- Swings a finger shut against microscope slides, inside the cap over the finger's pivot.
- Wanted with the finger shut: a moment worth 0.25 to 0.5 N at 103 from the pivot, where the outer slide's corner lies. The finger then opens a further 30° by hand.
- Datum: the pivot's axis, the finger's top face (z = 0), and the shut position.
- Room: a ring between 12.2 and 15.8 across, z 0 to 2.9. Between -70° and 45° it is open inward to 6.4 across.
- On the finger: a pin 1.5 thick, 1 high, at x 4.9, y -0.2. The spring pushes it toward +y.
- On the cap: a rib from x 2.8 to 5.7, z 1.3 to 2.9, its face at y 0.95. The spring pushes it toward -y.
- Alcohol and oil may get in; rust must not.
- 400 a year.

With so little height, a flat torsion spring of few turns fits best. I use 0.9 spring-hard stainless wire; with the finger shut, it makes two turns at a mean diameter of 13.8. With a pitch of 0.92 it is 2.8 high over its legs, in 2.9 of room. The coils are 12.9 inside, clear of the 12.2 core, and 14.7 outside.

Both ends turn inward with a bend of 1.4 and a straight leg of 1.8. The legs lie 1.4 on either side of the x axis, so the lower one meets the pin and the upper one the rib.

Wound by 45° when shut, the spring would give 185 000 x 0.9⁴ x 0.785 / (64 x 13.8 x 2) = 54 N mm under a pure couple, or 0.52 N at 103 from the pivot. But the pin and the rib only push, at 4.9 from the axis. The coils then also bend sideways, and until they bear on the core the spring is 1 + 6.9² / (2 x 4.9²) = 2 times as soft. That leaves 54 / 2 = 27 N mm, or 0.26 N, even if the coils don't touch the core. If they do, they have first moved 0.35 sideways, which is worth 4° at 4.9 from the axis; the other 41° give about 49 N mm, or 0.48 N. Wound by only 30°, the spring could give as little as 0.17 N, a third less than the 0.25 N wanted.

Open, it is wound by 75° and the core steadies the coils; the moment is then about 90 N mm. The bending stress is 32 x 90 / (π x 0.9³), about 1260 MPa before the coils' curvature is counted. Wire of 1850 MPa bears that, if it is stress-relieved after winding.

The model shows the spring wound, with the finger shut. The spring is to be coiled to its free shape: 1.875 turns at a mean diameter of 14.7, with the lower leg 45° further round toward +y. It is then 15.6 outside, and 12.3 inside when the finger is open, so it still fits the room. The core lets the pin back by only 38°, so the spring goes in wound by the last 7°.

The model, in CadQuery:

```python
"""Finger spring, drawn wound, as it lies with the finger shut; this is not its free shape."""

import cadquery as cq

COIL_R = 6.9  # wound by 45°; free, the spring has 1.875 turns at a mean diameter of 14.7
COIL_WIRE = 0.9
COIL_TURNS = 2
COIL_PITCH = 0.92
COIL_LEG = 1.8
COIL_BEND = 1.4
COIL_Z = COIL_WIRE / 2 + 0.05


def finger_spring_path():
    """From the leg that lies on the finger, z = 0 being the finger's top, round the coils to the leg in the cap; both legs point inward."""
    helix = cq.Wire.makeHelix(COIL_PITCH, COIL_PITCH * COIL_TURNS, COIL_R, cq.Vector(0, 0, COIL_Z))
    coil = helix.Edges()[0]

    start, way = coil.positionAt(0), coil.tangentAt(0)
    out = cq.Vector(-start.x, -start.y, 0).normalized()
    knee = start + (out - way) * COIL_BEND
    lower = [
        cq.Edge.makeLine(knee + out * COIL_LEG, knee),
        cq.Edge.makeTangentArc(knee, out * -1, start),
    ]

    end, way = coil.positionAt(1), coil.tangentAt(1)
    out = cq.Vector(-end.x, -end.y, 0).normalized()
    knee = end + (way + out) * COIL_BEND
    upper = [
        cq.Edge.makeTangentArc(end, way, knee),
        cq.Edge.makeLine(knee, knee + out * COIL_LEG),
    ]
    return cq.Wire.assembleEdges([*lower, coil, *upper])


path = finger_spring_path()
spring = (
    cq.Workplane(cq.Plane(origin=path.positionAt(0), normal=path.tangentAt(0)))
    .circle(COIL_WIRE / 2)
    .sweep(path, transition="transformed")
)

result = spring
```
